A parking brake lever turns on a steel bush held between the two walls of its arm. This part holds walls and bush together and carries the pivot's load.

1. Walls: 2.5 mm steel, 6 mm apart, with 8 mm holes.
2. Bush: 6 mm long, 8 mm bore, 11.8 mm outside. It turns in a 12 mm hole, so it must not swell when this part is fitted.
3. Load: 4.3 kN across the axis, at the middle of the bush.
4. On one side a fixed wall stands 9 mm from the arm.
5. Both walls must stay clamped on the bush for the car's life.
6. 150,000 a year.

Permanent clamping at this number points to a solid rivet, cold headed from soft C10C and phosphated. The 8 mm shank is loaded in double shear: 4,300 / (2 × 50) = 43 MPa.

The bush decides how it is set. It has only 0.2 mm of running play, and forming the whole head in a press would squeeze the bush outward. So a light press stroke swells the plain shank into both walls, and the head is then formed orbitally, with much less force.

That is also why the set head is small, 11.5 mm wide and 1.5 mm high. The made head is 16 mm wide and 3 mm high. On the side of the fixed wall it leaves 6 mm free. The grip between the heads is 11 mm, both walls and the bush.

The part in CadQuery (millimetres):

```python
"""Pivot rivet."""

import cadquery as cq

PIVOT_RIVET = (8, (16, 3), (11.5, 1.5))
RIVET_EDGE, RIVET_PIP = 0.5, (3, 0.3)
PLATE_T = 5
ARM_T = 2.5
DIMPLE_H = 0.4
SIDE_PLAY = 0.2
ARM_GAP = PLATE_T + 2 * DIMPLE_H + SIDE_PLAY
ARM_W = ARM_GAP + 2 * ARM_T

grip = ARM_W
hole, (head_d, head_h), (set_d, set_h) = PIVOT_RIVET
edge_r = 2 * RIVET_EDGE

pin = (
    cq.Workplane("XZ")
    .moveTo(0, head_h - RIVET_PIP[1])
    .lineTo(RIVET_PIP[0] / 2, head_h)
    .lineTo(head_d / 2 - edge_r, head_h)
    .tangentArcPoint((head_d / 2, head_h - edge_r), relative=False)
    .lineTo(head_d / 2, 0)
    .lineTo(hole / 2, 0)
    .lineTo(hole / 2, -grip)
    .lineTo(set_d / 2, -grip)
    .lineTo(set_d / 2, -grip - set_h + edge_r)
    .tangentArcPoint((set_d / 2 - edge_r, -grip - set_h), relative=False)
    .lineTo(0, -grip - set_h)
    .close()
    .revolve(360, (0, 0, 0), (0, 1, 0))
)

result = pin
```
